A greased chain runs in a flat aluminium case on a pipe facer that stands out in the rain. A screwed cover closes the case, and this seal keeps water out and grease in.

Datum: the disc axis, x right, y up.
- The seal lies in a rebate 2 mm deep round the case's outer edge. The cover must still close metal to metal on the land inside it.
- Land's edge: an arc of radius 333 about (0, 0), an arc of 91.5 about (0, 551), and their common tangents. On the left a bay of radius 36 cuts in round the line from (-209, 380) to (-165, 465), its corners rounded to 27.
- The cover's edge lies 6 mm outside the land all round.
- Eighteen M5 screws hold the cover; it comes off for service.
- Required: 200 a year.

The cover has to land on metal, so the seal must be soft enough to give way completely. I choose self-adhesive closed-cell nitrile foam, which stands up to grease and doesn't soak up water, 3 mm thick in the 2 mm rebate. The closed cover squeezes it by a third, and the screws hardly notice.

It is 6 mm wide and fills the strip between the land and the cover's edge, so nothing hangs out. The outline follows the land, bay included, as one closed ring without a joint that could leak.

A knife plotter cuts it straight from sheet, with no die for 200 pieces. It must not be cut by laser: most nitrile foam is blended with PVC, which gives off hydrogen chloride when it burns. The adhesive back holds it on the cover while that is fitted.

CAD program (FreeCAD, mm):

```python
"""Cover gasket."""

import math
import FreeCAD as App
import Part
from FreeCAD import Vector

RING_R = 340
FLANK = 26  # of the chain case, from upright
WEB_LIP = 7
DRIVE_Y = 551
CROWN_R = RING_R - DRIVE_Y * math.sin(math.radians(FLANK))
COVER_INSET = 1
GASKET_W = 6
GASKET_T = 3
LAND_INSET = COVER_INSET + GASKET_W
GRIP_SLOT = (Vector(-209, 380, 0), Vector(-165, 465, 0))
GRIP_SLOT_W = 44
BOSS_CORNER = 34


def polar(radius, angle, centre=Vector(0, 0, 0)):
    return centre + Vector(radius * math.cos(math.radians(angle)), radius * math.sin(math.radians(angle)), 0)


def short_arc(centre, radius, start, end):
    """The arc round centre from one unit direction to another."""
    middle = (start + end).normalize()
    return Part.Arc(centre + start * radius, centre + middle * radius, centre + end * radius)


def corner_centre(slot_end, side):
    """Centre of the rounded corner between the left flank and an end of the bay; side is 1 above, -1 below."""
    out, up = polar(1, 180 - FLANK), polar(1, 90 - FLANK)
    depth = slot_end.dot(out) - (RING_R - BOSS_CORNER)
    reach = math.sqrt((GRIP_SLOT_W / 2 + WEB_LIP + BOSS_CORNER) ** 2 - depth ** 2)
    return slot_end - out * depth + up * (side * reach)


def case_outline(inset=0):
    """Ring and chain case: two circles and their tangents, with a bay behind the hand slot."""
    crown = Vector(0, DRIVE_Y, 0)
    low, high = polar(RING_R - inset, FLANK), polar(CROWN_R - inset, FLANK, crown)
    left_low, left_high = Vector(-low.x, low.y, 0), Vector(-high.x, high.y, 0)

    # the bay, with its corners rounded
    foot, head = GRIP_SLOT
    bay_r = GRIP_SLOT_W / 2 + WEB_LIP + inset
    corner_r = BOSS_CORNER - inset
    lower, upper = corner_centre(foot, -1), corner_centre(head, 1)
    to_lower, to_upper = (lower - foot).normalize(), (upper - head).normalize()
    out = polar(1, 180 - FLANK)
    inward = Vector(head.y - foot.y, foot.x - head.x, 0).normalize()

    curves = [
        Part.Arc(left_low, Vector(0, inset - RING_R, 0), low),
        Part.LineSegment(low, high),
        Part.Arc(high, Vector(0, DRIVE_Y + CROWN_R - inset, 0), left_high),
        Part.LineSegment(left_high, upper + out * corner_r),
        short_arc(upper, corner_r, out, to_upper * -1),
        short_arc(head, bay_r, to_upper, inward),
        Part.LineSegment(head + inward * bay_r, foot + inward * bay_r),
        short_arc(foot, bay_r, inward, to_lower),
        short_arc(lower, corner_r, to_lower * -1, out),
        Part.LineSegment(lower + out * corner_r, left_low),
    ]
    return Part.Face(Part.Wire([curve.toShape() for curve in curves]))


def case_band(width):
    """A band round the land on which the cover lies."""
    return case_outline(LAND_INSET - width).cut(case_outline(LAND_INSET)).Faces[0]


gasket = case_band(GASKET_W).extrude(Vector(0, 0, GASKET_T))

result = gasket
Part.show(result)
```
